This is the base of a box that houses a drone's main power board, live at up to 58.8 V and 500 A. It mounts on two flat upright ribs, 11 mm wide and at least 4 mm proud of a metal frame's wall, with M4 threads at (±106, −64) and (±106, 24) mm, x across (to the left, seen from the front) and y down. The board is 180 × 140 × 3 mm, its underside 7 mm off the ribs, with screw holes at (±84, ±64) and (±40, 0). A lid meets the base 20 mm off the ribs and is screwed down at (±124, ±64). Centred on that joint are 21 mm cable grommets at both ends, at y = ±44, a 9 mm one at the +x end at y = 6, and, through the top edge, a battery connector 64 × 20 mm. A bead of silicone seals the joint and the gap round the connector. The box must fit between beams 332 mm apart, insulate, resist fire and keep out rain.

The box holds bare high-current terminals next to a metal frame, so it must insulate and not feed a fire. Flame-retardant glass-filled nylon does both, and it is stiff enough to carry the board while batteries are pushed in.

The tray is 270 × 148 mm at its rim and 20 mm deep, with 2.2 mm walls. Six posts hold the board at 7 mm, including two near its middle, where the upright board would otherwise bow and shake. Four taller posts take the lid's screws. All of them have pilot holes for thread-forming screws, so no inserts are needed. The six holes under the board need the floor's full depth, because the 9.5 mm board screws end only 0.5 mm short of the plane of its back. Left open there, the box would neither insulate nor keep out rain. So a pad on the back, 6.4 mm across and 1.5 mm thick, closes each of these holes. The ribs hold the pads at least 2.5 mm clear of the frame's wall.

Every cable hole and the connector's opening is split at the rim. Wired cables with their grommets can then be laid in from the front instead of threaded through. It also lets the mould open straight, without slides. Walls and posts have 1° of draft.

CAD program (OpenSCAD, mm):

```openscad
// Battery socket.

$fn = 96;

DEEP_DRAFT = 1;
CLEAR_M4 = 4.5;  // ISO 273 medium hole
SOCKET = [270, 148, 20];
SOCKET_WALL = 2.2;
SOCKET_SCREWS = [for (x = [-106, 106], y = [-64, 24]) [x, y]];
LID_SCREWS = [for (x = [-124, 124], y = [-64, 64]) [x, y]];
POWER_Z = 7;
POWER_SCREWS = [for (x = [-84, 84], y = [-64, 64]) [x, y], [-40, 0], [40, 0]];
TERMINAL_Y = 44;
BLADE_PLUG = [64, 20];  // width and depth of the battery connector
TRUNK_PLUG_Y = 6;
SIDES = [1, -1];
GROMMET_D = 21;
TRUNK_NOTCH = 9;
CORNER_R = 10;
eps = 0.01;

module at(spots) {
    for (p = spots) translate(p) children();
}

// A disc drawn from height z0 to z1, narrowing by the draft angle.
// The wide end runs on past z0 by over.
module tapered(d, z0, z1, draft = DEEP_DRAFT, over = 0) {
    h = abs(z1 - z0);
    translate([0, 0, z0])
        rotate([z1 > z0 ? 0 : 180, 0, 0])
            translate([0, 0, -over])
                cylinder(h = h + over,
                         d1 = d + 2 * over * tan(draft),
                         d2 = d - 2 * h * tan(draft));
}

module socket_body(wall = 0, over = 0) {
    hull()
        for (x = SIDES, y = SIDES)
            translate([x * (SOCKET[0] / 2 - CORNER_R), y * (SOCKET[1] / 2 - CORNER_R), 0])
                tapered(2 * (CORNER_R - wall), SOCKET[2], wall, DEEP_DRAFT, over);
}

module cable_notch(side, d, y) {
    translate([side * (SOCKET[0] / 2 - 5), y, SOCKET[2]])
        rotate([0, side * 90, 0])
            cylinder(h = 6, d = d);
}

// Half of each cable hole, and of the blade connector's opening.
module socket_notches() {
    rim = SOCKET[2];
    x = BLADE_PLUG[0] / 2 + 0.3;
    z = rim - BLADE_PLUG[1] / 2 - 0.3;

    for (s = SIDES, t = SIDES) cable_notch(s, GROMMET_D, t * TERMINAL_Y);
    cable_notch(1, TRUNK_NOTCH, TRUNK_PLUG_Y);

    rotate([90, 0, 0])
        translate([0, 0, SOCKET[1] / 2 - 5])
            linear_extrude(height = 6)
                polygon([[-x, z], [x, z], [x + 0.5, rim], [x + 0.5, rim + eps],
                         [-x - 0.5, rim + eps], [-x - 0.5, rim]]);
}

module socket_shell() {
    difference() {
        socket_body();
        socket_body(SOCKET_WALL, eps);
        socket_notches();
    }
}

difference() {
    union() {
        socket_shell();
        at(POWER_SCREWS) {
            tapered(6.4, 1, POWER_Z);
            tapered(6.4, 0, -1.5, over = 0.5);  // these close the screw holes at the back
        }
        at(LID_SCREWS) tapered(7.6, 1, SOCKET[2]);
    }
    at(POWER_SCREWS) tapered(2.3, POWER_Z, 0, 0, eps);
    at(LID_SCREWS) tapered(2.9, SOCKET[2], SOCKET_WALL + 2, 0.6, eps);
    at(SOCKET_SCREWS)
        translate([0, 0, -eps])
            cylinder(h = SOCKET_WALL + 2 * eps, d = CLEAR_M4);
}
```
